The upper deck of a racing quadcopter carries the battery on top and the circuit boards underneath. Taking the craft's centre as datum, with the nose toward -y, it rests on seven M3 posts at (±13, -90.3), (±28, ±28) and (0, 72.2) mm, holds boards on M3 patterns of 30.5 and 20 mm square about the centre and a video unit on a 20 mm M2 pattern about (0, -53), and locates a tail bracket by a 3 mm peg at (3.65, 58.2). The 76 x 36 mm pack lies flat across the centre under a 20 mm strap and presses down with its camera at up to 24 N, and the front propellers sweep to within 24.6 mm of the centre line; build 400 a year.

A flat bed for the pack and many fixing patterns suit a routed sheet, here 2 mm carbon and epoxy laminate.

The 30.5 mm holes and the four 20 mm holes are countersunk to 5.8 mm from above, so small-head screws lie flush under the battery. In a plain hole a button head would stand 1.65 mm up into the pack. Five strap slots, 21 x 3 mm, stand 17.6 mm apart; the pair at y = ±17.6 holds the pack across the centre, and the others allow other packs.

Two windows leave side rails between the middle posts, 3.9 mm wide at their narrowest. If the pack rests on these alone, each carries 12 N over 36 mm. The stress peaks at the middle, where the rail is 3.9 mm wide: 6 x 28 - 6 x 9 = 114 N mm, and 114 / 2.6 mm³ = 44 MPa, under a tenth of the laminate's strength.

The deck narrows toward the nose, so that the front propellers pass at least 3 mm outside its edge. Four lengthwise slots, 3.4 mm wide, lie at the tail. One takes the bracket's peg and stops it moving sideways.

The model, in CadQuery:

```python
"""Top plate."""

import math
import cadquery as cq

M3_CLEAR = 3.2
M2_CLEAR = 2.2
SUNK_HEAD_D, SUNK_LAND = 5.5, 0.15  # small head, for a thin deck
PLATE_T = 2
NOSE_POST, MID_POST, TAIL_POST, EAR_R = (13, -90.3), 28, (0, 72.2), 3.2
QUARTERS = [(-1, -1), (1, -1), (1, 1), (-1, 1)]  # front right, front left, rear left, rear right
MID_POSTS = [(sx * MID_POST, sy * MID_POST) for sx, sy in QUARTERS]
POSTS = [(-NOSE_POST[0], NOSE_POST[1]), NOSE_POST, *MID_POSTS, TAIL_POST]
CORNER_R = 1.1  # smallest inside corner of the deck
NOSE = [(0, -96, -10.6), (*NOSE_POST, EAR_R)]
TOP_SIDE = [(121.3, -86, -105), (MID_POST, -MID_POST, EAR_R), (MID_POST, MID_POST, EAR_R), (64.3, 67.5, -50), (11, 65, 3)]
TAIL = [(*TAIL_POST, EAR_R)]
STACK_PITCH, SMALL_PITCH = 30.5, 20  # flight stack patterns 30.5 x 30.5 and 20 x 20
STACK_SINK_D = SUNK_HEAD_D + 2 * SUNK_LAND  # the stack's screws lie flush under the battery
VIDEO_Y = -53
VIDEO_SINK_D = 3.6
VENT_D, VENT_BAR = 14.6, 4
NOSE_TRIANGLE = [(1.6, -75), (7.8, -81.5), (7.8, -68.5)]
SLOT_PITCH, STRAP_SLOT, SHORT_SLOT, ROUND_HOLE_D, SLOT_BOW = 17.6, (21, 3), (14.5, 4, 1.6), 6.2, 80
TAIL_SLOT, TAIL_SLOT_Y, TAIL_SLOT_PITCH = (23.6, 3.4), 54.5, 7.3
RAIL_WINDOW = [(18.3, 17, 9), (21.2, 23.9, 1.6), (16.6, 14, -3), (20.7, 9, 3)]  # rear half


def tangents(arcs):
    """The straight from each arc to the next: its start and end."""
    runs = []
    for (xa, ya, ra), (xb, yb, rb) in zip(arcs, arcs[1:]):
        heading = math.atan2(yb - ya, xb - xa) + math.asin((ra - rb) / math.hypot(xb - xa, yb - ya))
        right_x, right_y = math.sin(heading), -math.cos(heading)
        runs.append(((xa + right_x * ra, ya + right_y * ra), (xb + right_x * rb, yb + right_y * rb)))
    return runs


def outline(arcs):
    """A plate-thick solid bounded by a closed row of arcs and their tangents."""
    runs = tangents(arcs + arcs[:1])
    profile = cq.Workplane("XY").moveTo(*runs[0][0])
    for (_, end), (start, _) in zip(runs, runs[1:] + runs[:1]):
        profile = profile.lineTo(*end).tangentArcPoint(start, relative=False)
    return profile.close().extrude(PLATE_T)


def both_sides(half):
    """A closed row of arcs from its half at +x, which starts and ends on the middle line."""
    return half + [(-x, y, r) for x, y, r in half[-2:0:-1]]


def bowed_slot(length, width):
    end, side = length / 2 - CORNER_R, SLOT_BOW - width / 2
    return outline([(end, 0, CORNER_R), (0, -side, SLOT_BOW), (-end, 0, CORNER_R), (0, side, SLOT_BOW)])


def nose_openings():
    """Two opposed triangles and the split round vent at the video unit."""
    x, y = VENT_BAR / 2, math.sqrt(VENT_D**2 - VENT_BAR**2) / 2
    vent = (
        cq.Workplane("XY", origin=(0, VIDEO_Y, 0))
        .moveTo(x, -y)
        .threePointArc((VENT_D / 2, 0), (x, y))
        .close()
        .extrude(PLATE_T)
        .edges("|Z")
        .fillet(CORNER_R)
    )
    triangle = cq.Workplane("XY").polyline(NOSE_TRIANGLE).close().extrude(PLATE_T).edges("|Z").fillet(CORNER_R)
    half = vent.union(triangle)
    return half.union(half.mirror("YZ"))


rail_window = outline(RAIL_WINDOW + [(x, -y, r) for x, y, r in RAIL_WINDOW[::-1]])
strap_slot = bowed_slot(*STRAP_SLOT)
tail_slot = bowed_slot(*TAIL_SLOT).rotate((0, 0, 0), (0, 0, 1), 90)
short_slots = (
    cq.Workplane("XY")
    .rarray(1, 3 * SLOT_PITCH, 1, 2)
    .rect(*SHORT_SLOT[:2])
    .extrude(PLATE_T)
    .edges("|Z")
    .fillet(SHORT_SLOT[2])
)

plate = (
    outline(both_sides(NOSE + TOP_SIDE + TAIL))
    .cut(nose_openings())
    .cut(rail_window)
    .cut(rail_window.mirror("YZ"))
    .cut(short_slots)
)
for i in range(-2, 3):
    plate = plate.cut(strap_slot.translate((0, i * SLOT_PITCH, 0)))
for i in range(4):
    plate = plate.cut(tail_slot.translate(((i - 1.5) * TAIL_SLOT_PITCH, TAIL_SLOT_Y, 0)))

plate = (
    plate.faces(">Z")
    .workplane(origin=(0, 0, PLATE_T))
    .rarray(1, SLOT_PITCH, 1, 2)
    .hole(ROUND_HOLE_D)
    .pushPoints(POSTS)
    .hole(M3_CLEAR)
    .rarray(SMALL_PITCH, SMALL_PITCH, 2, 2)
    .cskHole(M3_CLEAR, STACK_SINK_D, 90)
    .rarray(STACK_PITCH, STACK_PITCH, 2, 2)
    .cskHole(M3_CLEAR, STACK_SINK_D, 90)
    .pushPoints([(sx * SMALL_PITCH / 2, VIDEO_Y - SMALL_PITCH / 2) for sx in (-1, 1)])
    .hole(M2_CLEAR)
    .pushPoints([(sx * SMALL_PITCH / 2, VIDEO_Y + SMALL_PITCH / 2) for sx in (-1, 1)])
    .cskHole(M2_CLEAR, VIDEO_SINK_D, 90)
)

result = plate
```
